The nickel-plated aluminium base of a high-vacuum pump has a 72 mm opening in its flat underside, which must be closed against 1 bar of outside air and opened again for service. Measured from that underside, eight M4 threads 8 mm deep lie on an 88 mm circle, the first at 22.5° from the outlet; screw heads and wires hang down as far as 4 mm inside a 68 mm circle; and the pump's feet leave a space 120 mm across and 10 mm deep, screw heads included. The base warms to about 65 °C, and 600 covers are needed a year.

The cover is turned from 6061-T6 and nickel plated like the base, so the two expand together. A recess 70 mm across and 5 mm deep clears the wires by 1 mm and leaves a 3 mm floor. Under 1 bar, supported at the edge of the 72 mm opening, the floor sees 1.24 × 0.1 × 36²/3² = 18 MPa, which is small for this alloy.

The seal groove is in the cover, where the lathe cuts it in the same chucking as the face. It is 3.3 mm wide and 1.9 mm deep, starts at 74 mm diameter and squeezes a 2.5 mm cord by 24%.

The rim is 96 mm across and 4 mm thick, so an M4 × 10 screw gets 6 mm of thread. Eight 8 mm notches in the 84 mm step take the 4 mm heads, which end flush with the underside. The whole cover is 8 mm deep.

CAD program (build123d, mm):

```python
"""Cover. Origin on the axis, in the cover's outer face; the base's underside lies at Z = 8, the pump is above it, and the outlet points along +X."""

from math import cos, radians, sin
from build123d import *

EDGE = 0.5
CLEAR = {3: 3.4, 4: 4.5, 5: 5.5, 6: 6.6}
COVER_HOLES = (88, 8, 22.5)
BASE_Z = 8
COVER_D, COVER_T, COVER_STEP_D, COVER_NOTCH = 96, 4, 84, 8
COVER_BORE, COVER_FLOOR = 70, 3
CORD_GROOVE_W = 3.3
CORD_GROOVE_H = 1.9
COVER_SEAL = 74
UPWARD = (Align.CENTER, Align.CENTER, Align.MIN)


def polar(r, angle, z=0):
    return (r * cos(radians(angle)), r * sin(radians(angle)), z)


def places(circle, z=0):
    d, count, first = circle
    return [polar(d / 2, first + 360 * k / count, z) for k in range(count)]


def boss(d, z0, z1, mode=Mode.ADD):
    with Locations((0, 0, min(z0, z1))):
        Cylinder(d / 2, abs(z1 - z0), align=UPWARD, mode=mode)


def bore(d, z0, z1):
    boss(d, z0, z1, Mode.SUBTRACT)


def groove(inside, outside, z0, z1):
    with Locations((0, 0, z0)):
        add(ring(inside, outside, z1 - z0), mode=Mode.SUBTRACT)


def holes(circle, d, z0, z1):
    with Locations(*places(circle)):
        bore(d, z0, z1)


def rims(part, *circles):
    """The round edges about the axis with these diameters and heights."""
    return [e for e in part.edges().filter_by(GeomType.CIRCLE) for d, z in circles
            if abs(e.radius - d / 2) < 1e-4 and (e.arc_center - Vector(0, 0, z)).length < 1e-4]


def ring(inside, outside, height):
    with BuildPart() as part:
        with BuildSketch():
            Circle(outside / 2)
            Circle(inside / 2, mode=Mode.SUBTRACT)
        extrude(amount=height)
    return part.part


with BuildPart() as part:
    boss(COVER_STEP_D, 0, BASE_Z)
    boss(COVER_D, BASE_Z - COVER_T, BASE_Z)
    bore(COVER_BORE, COVER_FLOOR, BASE_Z)
    chamfer(rims(part, (COVER_STEP_D, 0)), EDGE)
    groove(COVER_SEAL, COVER_SEAL + 2 * CORD_GROOVE_W, BASE_Z - CORD_GROOVE_H, BASE_Z)
    holes(COVER_HOLES, CLEAR[4], 0, BASE_Z)
    holes(COVER_HOLES, COVER_NOTCH, 0, BASE_Z - COVER_T)

result = part.part
```
